A bar-shaped load cell measures the pull on a cable by way of a sheave, and this piece joins the two. Take the sheave's centre as the datum. The cell's mounting pad faces the sheave's axis from 40.25 mm away, with two M5 threads 24 and 39 mm to one side of the sheave's mid-plane, level with the axis. The pad's near end is 19 mm from that plane. The sheave is 66 mm across and 14 mm wide at the rim; its fixed axle ends in a flat face 8 mm from the mid-plane, on the pad's side, with an M6 thread. At worst the sheave pushes toward the cell with 230 N. 60 are needed a year.

The pad and the axle's end face are at right angles, so a short piece of angle does the job. I saw 24 mm from 50 x 50 x 5 mm 6061 angle and drill three holes; a milled bracket would cost more at 60 a year and do nothing better.

One leg lies on the pad, with 5.5 mm holes 16 and 31 mm from the heel. The other stands beside the sheave, with its face 8 mm from the mid-plane, and so clears the rim by 1 mm. Its 6.6 mm hole for the axle's screw is 40.25 mm up, which leaves 9.75 mm to the end of the leg.

The push acts 19 mm beyond the pad's end: 230 x 19 = 4.4 N m. A section of 24 x 5 mm has 100 mm³, so the stress is 44 MPa. That is far below yield, and the bracket stays elastic, which a measuring chain needs.

The part in build123d (millimetres):

```python
"""Sheave bracket. The heel of the angle lies on z; one leg runs along x on the load cell, the other along y to the sheave."""

import math
from build123d import *

DRUM_Y, DRUM_Z = 70, 132
TETHER_D = 3.5
HTD3 = dict(pitch=3, belt=9, back=0.8, land=0.38, groove=(2, 1.84, 1.28, 0.88), face=10.3, rim=1.2, hub=7.5, tooth=((0.35, 1.15), (0.65, 0.94), (0.88, 0.55), (1.1, 0)))
GUIDE_TEETH = (24, 72, 130)
RISE = 22
ROD_BELOW = 55
SHEAVE_ROOT = 50
SHEAVE_R = (SHEAVE_ROOT + TETHER_D) / 2
BRIDGE_Y = -83
CELL_S = 13
CELL_PAD = 1.5
CELL_FREE = (-39, -24)
ANGLE_LEG, ANGLE_T, ANGLE_L, ANGLE_X = 50, 5, 24, -8
CLEAR = {3: 3.4, 4: 4.5, 5: 5.5, 6: 6.6}
X, Y, Z = Vector(1, 0, 0), Vector(0, 1, 0), Vector(0, 0, 1)
CUT = Mode.SUBTRACT


def sin(angle):
    return math.sin(math.radians(angle))


def cos(angle):
    return math.cos(math.radians(angle))


def seat(point, out=Z, x=None):
    """A place whose z points out of a face."""
    return Plane(origin=Vector(point), x_dir=x, z_dir=out).location


def block(x, y, z, mode=Mode.ADD):
    with Locations((x[0], y[0], z[0])):
        Box(x[1] - x[0], y[1] - y[0], z[1] - z[0], align=Align.MIN, mode=mode)


def holes(points, d, depth, out=Z):
    with Locations(*[seat(p, out) for p in points]):
        Cylinder(d / 2, depth, align=(Align.CENTER, Align.CENTER, Align.MAX), mode=CUT)


def belt_centres(form, teeth):
    """The distance between the axes at which the belt is taut."""
    r1, r2, c = teeth[0] * form["pitch"] / math.tau, teeth[1] * form["pitch"] / math.tau, 100
    for _ in range(20):
        a = math.asin((r1 - r2) / c)
        c = (form["pitch"] * teeth[2] - r1 * (math.pi + 2 * a) - r2 * (math.pi - 2 * a)) / (2 * math.cos(a))
    return c


SCREW_AT = (DRUM_Y - belt_centres(HTD3, GUIDE_TEETH), DRUM_Z)
ROD_AT = (SCREW_AT[0] - ROD_BELOW * sin(RISE), SCREW_AT[1] - ROD_BELOW * cos(RISE))
SENSE_AT = (-SHEAVE_R, (SHEAVE_R * (2 - cos(RISE)) - ROD_AT[0] * cos(RISE) + ROD_AT[1] * sin(RISE)) / sin(RISE))
ANGLE_Y = BRIDGE_Y + CELL_S + 2 * CELL_PAD

with BuildPart() as angle:
    block((0, ANGLE_LEG), (0, ANGLE_T), (-ANGLE_L / 2, ANGLE_L / 2))
    block((0, ANGLE_T), (0, ANGLE_LEG), (-ANGLE_L / 2, ANGLE_L / 2))
    holes([(ANGLE_X - x, 0, 0) for x in CELL_FREE], CLEAR[5], ANGLE_T, -Y)
    holes([(0, SENSE_AT[0] - ANGLE_Y, 0)], CLEAR[6], ANGLE_T, -X)

result = angle.part
```
